From the rear centre of the parting face (x across, y forward, z up), this upper case half of a 6 V hand welding head insulates and carries two live sliders at x ±9. Each has a carriage 17×22.5, top z 6.5, centred at y 59.5 on four M2 screws (12×8) and taking 1.5 Nm of yaw; a 7 mm rail stopped at y 87.5 under 21 N from its spring and up to 250 N by hand; an 8.8 mm striker, top z 6.2, sweeping y 35-47.5; and on z 3.2 a 6 mm spring, a 9 mm seat travelling y 11-20 and an M3 adjuster with 5 mm nut. Between them lies a trigger board, 8 wide, y 1.7-47, z 0.3-1.9, on M2 screws at (0,24) and (0,34.5), with a jack (6 wide, y 1.5-14, its 4.8 mm nose through the rear wall at z 4.9) up to z 7.3 and switches (y 37.6-46.2) up to z 6.7; the 103.5×41 lower half adds 2.5 mm dowels at (17.7,12) and (0,95), M2.5 screws at (±17,5), (±17,98.5), (0,30), (0,79) and M3 through-screws at (±17,33.5), (±17,79.5), for 400 cases a year.

The sliders are live, so the shell itself must insulate: acetal, milled from plate, since 400 a year is few for a mould. Every pocket opens to the parting face, so one set-up cuts them all.

The carriages leave a 1 mm web between them. Each is pushed against it, with 0.12 mm spare in its seat. The shell is 10 mm high at the middle, which leaves a 3.5 mm roof: 1.5 mm for the screw heads and 2 mm under them. The shoulders are only 8 mm high, so wings carry the full roof out over the outer screws.

The rail's pocket ends at y 87.5 as its stop. The rail's end meets it on 7×3.3 mm, less the ball tracks, so 250 N gives about 12 MPa, far below acetal's yield of some 60 MPa. The spring channel is 6.4 mm wide, so the 9 mm seat stops on the wall at y 20. Closed 3.1 mm bores on both sides of the nut slot carry the adjuster. A 4.6 mm boss takes the screw at y 30 through the board to the lower half, so the board is not clamped.

The model, in build123d:

```python
"""Upper shell."""

from math import radians, tan
from build123d import *

LENGTH, WIDTH, CORNER_R = 103.5, 41, 3
UPPER_H = 10
LAND_H = 2
SCALLOPS = [(17, 30), (38, 55), (59, 75), (83, 95.5)]
SCALLOP_DEPTH, SCALLOP_ANGLE, BLEND_R = 1, 30, 3.5
LAND_W, LAND_R, BEVEL = 27, 1.5, 1.2
WING_X, WING_ROOT, WING_TIP = 19.4, 22, 13.5
CASE_X, CORNER_Y, CENTRE_YS, MOUNT_YS = 17, 5, (30, 79), (33.5, 79.5)
CASE_HOLE = 2.7
CASE_BORE = 5.5
MOUNT_HOLE = 3.2
CORNER_SEAT, CENTRE_SEAT = 1.5, 7.5
BOSS_D = 4.6  # round the rear centre screw: it passes through the board and seats on the lower shell's rib
CORNERS = [(s * CASE_X, y) for s in (1, -1) for y in (CORNER_Y, LENGTH - CORNER_Y)]
CENTRES = [(0, y) for y in CENTRE_YS]
MOUNTS = [(s * CASE_X, y) for s in (1, -1) for y in MOUNT_YS]  # for four M3 screws into a press slide
DOWELS = [(17.7, 12), (0, 95)]  # they keep the channels in line with the guides
DOWEL_D = 2.5
DOWEL_IN = 4.5
DOWEL_PILOT = 2.3
DOWEL_DRILLED = 5
WALL, SNUG, FIT, RUN = 1.5, 0.03, 0.2, 0.3  # rear wall; play of aligned, seated and moving parts
POCKET_R = 1.5
RELIEF_D = 1.5
BAR_X = 9
BAR_W = 10
STROKE = 5
RAIL_L = 40
RAIL_Y = 47.5
RAIL_SINK = 1.2
BLOCK_W = 17
GUIDE_H = 8
BLOCK_ROOM_L = 26.5
WAY_DEPTH = 4
GUIDE_PLAY = 0.12  # room beside rail and carriage; each is pushed against one wall as it is screwed down
BLOCK_Y, BLOCK_GRID = 59.5, [(x, y) for x in (6, -6) for y in (-4, 4)]
M2, M2_HOLE, M2_CORE, M2_BORE, M2_BORE_DEPTH = 2, 2.2, 1.6, 3.7, 1.5
M2_THREAD = 5.1
M2_DRILLED = 5.9
RAIL_Z = -RUN - RAIL_SINK
ROOF_Z = RAIL_Z + GUIDE_H
BLOCK_SCREWS = [(s * BAR_X + x, BLOCK_Y + y) for s in (1, -1) for x, y in BLOCK_GRID]
AXIS_Z = 3.2
ADJUSTER_OUT = 3
ADJUSTER_SLOT = 3.2
ADJUSTER_L, ADJUSTER_HOLE = 20, 3.1  # a closed bore on each side of the nut carries screw and nut clear of the bar
NUT_AF, NUT_L, NUT_Y, NUT_DEPTH = 5, 5, 3.5, 6.2
FORCE_OUT, FORCE_IN = 3, 1.5  # travel of the seat to the rear and front walls of its bay
SEAT_W = 9
SEAT_L = 4.5
SOCKET_DEPTH = 3
SPRING_D = 6
STRIKER_L = 7.5
STRIKER_Y = RAIL_Y - STRIKER_L
SEAT_Y = ADJUSTER_L - ADJUSTER_OUT - SOCKET_DEPTH
SPRING_Y = SEAT_Y + SEAT_L
JACK_NOSE = 4.8
JACK_W = 6
JACK_L = 12.5
JACK_H = 5.4
SWITCH_H = 4.8
SWITCH_Y = 37.6
BOARD_W, BOARD_T, BOARD_YS, BOARD_SCREWS = 8, 1.6, (WALL + FIT, 47), [(0, 24), (0, 34.5)]
BOARD_TOP = RUN + BOARD_T
CARRIAGE_ROOM = (BAR_X + GUIDE_PLAY / 2, BLOCK_W + GUIDE_PLAY, BLOCK_Y - BLOCK_ROOM_L / 2, BLOCK_Y + BLOCK_ROOM_L / 2)
POCKETS = {  # in the upper shell
    "carriage seat": (*CARRIAGE_ROOM, ROOF_Z),  # the web between the two poles aligns the guides
    "slide way": (BAR_X, BAR_W, BLOCK_Y, RAIL_Y + RAIL_L, WAY_DEPTH),  # its front end stops the rail
    "striker way": (BAR_X - POCKET_R / 2, BAR_W + POCKET_R, STRIKER_Y - STROKE - 1, BLOCK_Y, ROOF_Z),
    "spring channel": (BAR_X, SPRING_D + 2 * FIT, SEAT_Y, STRIKER_Y, ROOF_Z),
    "seat bay": (0, 2 * (BAR_X + POCKET_R) + SEAT_W, SEAT_Y - FORCE_OUT, SPRING_Y + FORCE_IN, ROOF_Z),
    "board bay": (0, BOARD_W + FIT, WALL, BOARD_YS[1] + FIT, BOARD_TOP),
    "switch bay": (0, 2 * BAR_X, SWITCH_Y - RUN, CARRIAGE_ROOM[2] + POCKET_R, BOARD_TOP + SWITCH_H + RUN),
}
SEATS = {  # for square parts, with relieved corners
    "jack seat": (0, JACK_W + FIT, WALL, WALL + JACK_L + FIT, BOARD_TOP + JACK_H + FIT),
    "nut seat": (BAR_X, NUT_AF + FIT / 2, NUT_Y, NUT_Y + NUT_L + FIT, NUT_DEPTH),
}
NOTCHES = {  # in the rear wall
    "jack notch": (0, JACK_NOSE + FIT, -WALL, 2 * WALL, BOARD_TOP + JACK_H + FIT),
    "adjuster notch": (BAR_X, ADJUSTER_SLOT, -WALL, WALL, AXIS_Z + ADJUSTER_SLOT / 2),
}
UP = (Align.CENTER, Align.CENTER, Align.MIN)


def both_sides(right):
    return right + [(-x, y) for x, y in reversed(right)]


def room(x, width, y0, y1, radius):
    with BuildSketch() as plan:
        with Locations(*{(s * x, (y0 + y1) / 2) for s in (1, -1)}):
            RectangleRounded(width, y1 - y0, radius)
    return plan.sketch


def relieved_room(x, width, y0, y1):
    with BuildSketch() as plan:
        with Locations(*{(s * x, (y0 + y1) / 2) for s in (1, -1)}):
            Rectangle(width, y1 - y0)
            with GridLocations(width, y1 - y0 - RELIEF_D, 2, 2):
                Circle(RELIEF_D / 2)
    return plan.sketch


def case_outline():
    edge, run = WIDTH / 2, SCALLOP_DEPTH / tan(radians(SCALLOP_ANGLE)) / 2
    floor = edge - SCALLOP_DEPTH
    grip = [p for a, b in SCALLOPS for p in ((edge, a - run), (floor, a + run), (floor, b - run), (edge, b + run))]
    with BuildSketch() as outline:
        Polygon(*both_sides([(edge, 0), *grip, (edge, LENGTH)]), align=None)
        fillet([v for v in outline.vertices() if 0 < v.Y < LENGTH], BLEND_R)
        ends = outline.vertices().group_by(Axis.Y)
        fillet(ends[0] + ends[-1], CORNER_R)
    return outline.sketch


def land_outline():
    edge = LAND_W / 2
    wing = [(edge, BLOCK_Y - WING_ROOT / 2), (WING_X, BLOCK_Y - WING_TIP / 2),
            (WING_X, BLOCK_Y + WING_TIP / 2), (edge, BLOCK_Y + WING_ROOT / 2)]
    with BuildSketch() as outline:
        Polygon(*both_sides([(edge, 0), *wing, (edge, LENGTH)]), align=None)
        fillet([v for v in outline.vertices() if 0 < v.Y < LENGTH and abs(v.X) < CASE_X], BLEND_R)
        ends = outline.vertices().group_by(Axis.Y)
        fillet(ends[0] + ends[-1], LAND_R)
    return outline.sketch


case, land = case_outline(), land_outline()
with BuildPart() as shell:
    extrude(land, UPPER_H)
    chamfer(shell.edges().group_by(Axis.Z)[-1], BEVEL)
    extrude(case, UPPER_H - LAND_H)
    for s in (1, -1):  # one long bevel over shoulder and wing
        split(bisect_by=Plane((s * WIDTH / 2, 0, UPPER_H - LAND_H - BEVEL), z_dir=(s, 0, 1)), keep=Keep.BOTTOM)
    for rooms, radius in ((POCKETS, POCKET_R), (NOTCHES, RELIEF_D / 2)):
        for *plan, depth in rooms.values():
            extrude(room(*plan, radius), depth, mode=Mode.SUBTRACT)
    for *plan, depth in SEATS.values():
        extrude(relieved_room(*plan), depth, mode=Mode.SUBTRACT)
    with Locations(CENTRES[0]):
        Cylinder(BOSS_D / 2, BOARD_TOP, align=UP)
    with Locations(Plane.XZ), Locations((BAR_X, AXIS_Z), (-BAR_X, AXIS_Z)):
        Hole(ADJUSTER_HOLE / 2, SEAT_Y)
    with Locations(*[Plane((x, y, BOARD_TOP), z_dir=(0, 0, -1)) for x, y in BOARD_SCREWS]):
        CounterBoreHole(M2_CORE / 2, M2 / 2, M2_THREAD, M2_DRILLED)
    with Locations(*[Plane(place, z_dir=(0, 0, -1)) for place in DOWELS]):
        CounterBoreHole(DOWEL_PILOT / 2, (DOWEL_D + SNUG) / 2, DOWEL_IN, DOWEL_DRILLED)
    with Locations((0, 0, UPPER_H)):
        with Locations(*CORNERS):
            CounterBoreHole(CASE_HOLE / 2, CASE_BORE / 2, UPPER_H - CORNER_SEAT)
        with Locations(*CENTRES):
            CounterBoreHole(CASE_HOLE / 2, CASE_BORE / 2, UPPER_H - CENTRE_SEAT)
        with Locations(*BLOCK_SCREWS):
            CounterBoreHole(M2_HOLE / 2, M2_BORE / 2, M2_BORE_DEPTH)
        with Locations(*MOUNTS):
            Hole(MOUNT_HOLE / 2)

result = shell.part
```
